A small servo is sold with a four-armed piece for users who want to drive two links at once or fix a turret plate.

1. Two opposite arms take 0.8 mm link wire: one at radii from 5 to 17 mm, the other from 4.5 to 14.5 mm, both in 2 mm steps. Changing arms shifts the radius by 0.5 mm.
2. Two arms at right angles to these take ties at 4.5 and 6.5 mm.
3. It fits a 21-tooth acetal spline, 4.8 mm over the tips, 4.4 at the roots and 2.9 long, by hand. A fixed tower lies 3.1 mm below the spline's tip.
4. A 2 x 4 mm screw with a 3.1 mm head secures it, entering the spline by up to 3.7 mm.
5. Stall torque is 0.157 N m.
6. It should fit a bag pocket of 40 x 20 mm. Quantity: 500,000 a year.

The short arms set the strength. Stall on one tie at 6.5 mm is 157 / 6.5 = 24 N, and at the hub's edge, 3 mm further in, that gives about 19 MPa. Nylon has ample strength for this and yields enough for a push fit, so one injection moulding does it.

The two main arms start at the hub's full 7 mm and taper to 4 mm, with seven and six holes. The short ones are 3.8 mm wide throughout, with two holes each. All are 1.6 mm thick and lie in one plane at the top of the hub, which keeps them clear of the tower and lets the mould part under them. The whole is 35 x 17 mm.

The socket is 2.3 mm deep and 0.04 mm tight, so the hub stops 0.8 mm above the tower. The screw clamps a 0.8 mm web over the spline's end. The gate is at the tip of a short arm, near the hub.

CAD program (CadQuery, mm):

```python
"""Cross horn. z runs up from the hub's underside; the spline's tip comes to z = SOCKET_H."""

import math
import cadquery as cq

EDGE_R = 0.2
LEAD_IN = 0.15  # the cone at the socket's mouth reaches this far past the spline's tips and roots
SPLINE_D = 4.8
SPLINE_ROOT = 4.4
SPLINE_TEETH = 21
SPLINE_CHAMFER = 0.3
HUB_D, HUB_H, ARM_T, ARM_TIP_D = 7.0, 4.0, 1.6, 4.0
HORN_HOLE, RECESS_D, RECESS_H = 2.5, 4.8, 0.9
SOCKET_H, SOCKET_GRIP = 2.3, 0.04  # the socket is a push fit on the 21-tooth spline
LINK_HOLE, LINK_PITCH, FIRST_LINK = 1.0, 2.0, 4.5
ARM_L = 16.2
ARM_HOLES = 6
LONG_ARM_L, LONG_ARM_FIRST, LONG_ARM_HOLES = 18.8, 5.0, 7
SHORT_ARM_L, SHORT_ARM_W, SHORT_ARM_HOLES = 8.4, 3.8, 2


def spline_outline(play=0.0):
    step = math.radians(360 / SPLINE_TEETH)
    tooth = [(SPLINE_ROOT, -0.42), (SPLINE_D, -0.14), (SPLINE_D, 0.14), (SPLINE_ROOT, 0.42)]
    points = [
        ((d + play) / 2 * math.cos((k + part) * step), (d + play) / 2 * math.sin((k + part) * step))
        for k in range(SPLINE_TEETH)
        for d, part in tooth
    ]
    return cq.Workplane("XY").polyline(points).close()


def arm(length, root, tip, first, holes):
    centre = length - tip / 2
    lean = math.asin((root - tip) / 2 / centre)
    (x0, y0), (x1, y1) = [
        (x + w / 2 * math.sin(lean), w / 2 * math.cos(lean)) for x, w in ((0, root), (centre, tip))
    ]
    return (
        cq.Workplane("XY", origin=(0, 0, HUB_H - ARM_T))
        .moveTo(x0, -y0)
        .lineTo(x1, -y1)
        .threePointArc((length, 0), (x1, y1))
        .lineTo(x0, y0)
        .close()
        .pushPoints([(first + k * LINK_PITCH, 0) for k in range(holes)])
        .circle(LINK_HOLE / 2)
        .extrude(ARM_T)
    )


long_arm = arm(LONG_ARM_L, HUB_D, ARM_TIP_D, LONG_ARM_FIRST, LONG_ARM_HOLES)
back_arm = arm(ARM_L, HUB_D, ARM_TIP_D, FIRST_LINK, ARM_HOLES)
short_arm = arm(SHORT_ARM_L, SHORT_ARM_W, SHORT_ARM_W, FIRST_LINK, SHORT_ARM_HOLES)

arms = (
    short_arm.rotate((0, 0, 0), (0, 0, 1), 90)
    .union(short_arm.rotate((0, 0, 0), (0, 0, 1), 270))
    .union(long_arm)
    .union(back_arm.rotate((0, 0, 0), (0, 0, 1), 180))
)

hub = cq.Workplane("XY").circle(HUB_D / 2).extrude(HUB_H - ARM_T).faces("<Z").edges().fillet(EDGE_R)

lead_in = cq.Solid.makeCone(SPLINE_D / 2 + LEAD_IN, SPLINE_ROOT / 2 - LEAD_IN, SPLINE_CHAMFER + EDGE_R)

result = (
    arms.union(hub)
    .cut(spline_outline(-SOCKET_GRIP).extrude(SOCKET_H))
    .cut(cq.Workplane(obj=lead_in))
    .faces(">Z")
    .workplane(origin=(0, 0, HUB_H))
    .cboreHole(HORN_HOLE, RECESS_D, RECESS_H)
)
```
